One piece, pushed into each end of a 20 mm stator stack (16,000 a year), keeps eight coils of 46 turns of 0.38 mm wire off the iron at about 80 °C and guides them while they are wound through the slot mouths. About the axis, the poles are 4.5 mm wide, the slots run from 12.4 to 18.7 mm with 1.15 mm mouths, and the end cap leaves an octagon 38 mm across flats and 6.5 mm high, round a 21 mm boss. At one end it also carries a 1 mm thick connection board whose underside lies 4 mm above the stack, with 1.55 mm locating holes at 112.5 and 202.5 degrees, and four 1 mm terminal pins at 22.5, 67.5, 157.5 and 247.5 degrees, all at 18 mm radius. At that end the cap's four 8 mm screw bosses, on a 31 mm square over every other pole, leave only 4.5 mm above the stack.

The two pieces nearly meet inside the slots: each has liners 9.8 mm long, which leaves 0.4 mm between them in a 20 mm stack. The liner wall runs from 1.0 mm at the root to 0.85 mm at the tip, so it releases from the mould and enters the slot easily. It stops short of the slot mouth, which stays open for the wire.

On each pole a 0.9 mm saddle with rounded edges carries the turns over the stack's sharp corner. An inner cheek and an outer rim, 4 mm high, keep the coil in place.

The rim's corners have room for lugs. Four are 2.6 mm high and hold the terminal pins 2 mm deep. Two are 4 mm high, set the board's height and locate it with 1.5 mm pegs. Both ends use the same piece, so one mould serves.

Glass-filled PA6 stays stiff under winding tension and at 80 °C. The mould parts on the face that lies on the stack.

The part in CadQuery (millimetres):

```python
"""Slot insulator. z = 0 lies on the stack: slot liners below it, a saddle between two cheeks on each pole above.
Lugs in the rim's corners take the terminal pins and carry the connection board's pegs."""

from math import cos, hypot, pi, radians, sin, tan
import cadquery as cq

LEAD_IN = 0.3
POCKET_R = 1.5
POLES = 8
POLE_W = 4.5
SHOE_BACK = 12.4
YOKE = 18.7
SLOT_R = 0.3
LINER_WALL, LINER_PLAY, LINER_L, LINER_DRAFT = 0.85, 0.05, 9.8, 0.5
SADDLE_T, SADDLE_R, CHEEK_T, CHEEK_W, CHEEK_H = 0.9, 0.5, 1, 8.8, 4
LUG_R, LUG_D, LUG_H = 18, 3, 2.6  # in the insulator's corners, for terminal pins and board pegs
TERMINAL_D = 1
TERMINAL_DEPTH = 2
TERMINAL_GRIP = 0.01
BOARD_PEG_D = 1.5
BOARD_PEG_H = 1.8
PHASES = {"A": (247.5, (270, 180, 90, 0), 22.5), "B": (157.5, (135, 225, 315, 45), 67.5)}
RING_PEG_ANGLES = (112.5, 202.5)
LINER_TAPER = LINER_L * tan(radians(LINER_DRAFT))
LINER_ROOT = LINER_PLAY + LINER_WALL + 2 * LINER_TAPER  # from the iron to the winding
TERMINAL_ANGLES = [angle for first, _, last in PHASES.values() for angle in (first, last)]


def polar(radius, angle):
    return radius * cos(radians(angle)), radius * sin(radians(angle))


def turned(point, angle):
    x, y = point
    c, s = polar(1, angle)
    return x * c - y * s, x * s + y * c


def octagon(across, corner=0):
    outline = cq.Sketch().regularPolygon(across / 2 / cos(pi / POLES), POLES, angle=180 / POLES)
    if corner:
        outline = outline.vertices().fillet(corner).reset()
    return outline


def round_the_poles(half):
    """A closed outline round one slot from the corners of its half beside the pole on +x; the last lies on the slot's middle."""
    return half + [turned((x, -y), 360 / POLES) for x, y in reversed(half[:-1])]


def slot_half(off, reach):
    """Shoe, pole and yoke of half a slot, off from the iron; the shoe's back begins reach from the pole's middle."""
    side = POLE_W / 2 + off
    return [(SHOE_BACK + off, reach), (SHOE_BACK + off, side), (YOKE - off, side), (YOKE - off, (YOKE - off) * tan(pi / POLES))]


def liner_section(z, shrink):
    outer = round_the_poles(slot_half(LINER_PLAY + shrink, CHEEK_W / 2 - shrink))
    inner = round_the_poles(slot_half(LINER_ROOT - shrink, CHEEK_W / 2 - shrink))
    section = cq.Wire.makePolygon([cq.Vector(x, y, z) for x, y in outer[::-1] + inner], close=True)
    for corners, radius in ((inner, SLOT_R), (outer, 2 * SLOT_R)):
        section = section.fillet2D(
            radius,
            [v for v in section.Vertices() if any(hypot(v.X - x, v.Y - y) < 1e-3 for x, y in corners[1:-1])],
        )
    return section


inner, outer, saddle_w = SHOE_BACK + LINER_ROOT, YOKE - LINER_ROOT, POLE_W + 2 * LINER_ROOT
lean = CHEEK_H * tan(radians(2 * LINER_DRAFT))

liner = cq.Solid.makeLoft([liner_section(0, 0), liner_section(-LINER_L, LINER_TAPER)], True)
cheek = (
    cq.Workplane("XY", origin=(inner - CHEEK_T / 2, 0, 0))
    .rect(CHEEK_T, CHEEK_W)
    .extrude(CHEEK_H, taper=2 * LINER_DRAFT)
)
saddle = (
    cq.Workplane("XY")
    .box(outer - inner + CHEEK_T, saddle_w, SADDLE_T, centered=(False, True, False))
    .edges("|X and >Z")
    .fillet(SADDLE_R)
    .translate((inner - CHEEK_T / 2, 0, 0))
)
pole = cq.Workplane(obj=liner).union(cheek).union(saddle)
poles = cq.Workplane("XY").polarArray(0, 0, 360, POLES).eachpoint(lambda loc: pole.val().moved(loc))

pocket = (
    cq.Workplane("XY")
    .placeSketch(octagon(2 * outer), octagon(2 * (outer + lean)).moved(cq.Location(cq.Vector(0, 0, CHEEK_H))))
    .loft(ruled=True)
)
insulator = (
    cq.Workplane("XY")
    .placeSketch(octagon(2 * (outer + CHEEK_T), POCKET_R))
    .extrude(CHEEK_H, taper=2 * LINER_DRAFT)
    .cut(pocket)
    .union(poles)
)

for angles, height in ((TERMINAL_ANGLES, LUG_H), (RING_PEG_ANGLES, CHEEK_H)):
    lugs = (
        cq.Workplane("XY")
        .pushPoints([polar(LUG_R, angle) for angle in angles])
        .circle(LUG_D / 2)
        .extrude(height, taper=2 * LINER_DRAFT)
    )
    insulator = insulator.union(lugs)

terminal_holes = (
    cq.Workplane("XY", origin=(0, 0, LUG_H))
    .pushPoints([polar(LUG_R, angle) for angle in TERMINAL_ANGLES])
    .circle((TERMINAL_D - TERMINAL_GRIP) / 2)
    .extrude(-TERMINAL_DEPTH)
)
board_pegs = (
    cq.Workplane("XY", origin=(0, 0, CHEEK_H))
    .pushPoints([polar(LUG_R, angle) for angle in RING_PEG_ANGLES])
    .circle(BOARD_PEG_D / 2)
    .extrude(BOARD_PEG_H)
    .faces(">Z")
    .edges()
    .chamfer(LEAD_IN)
)

result = insulator.cut(terminal_holes).union(board_pegs)
```
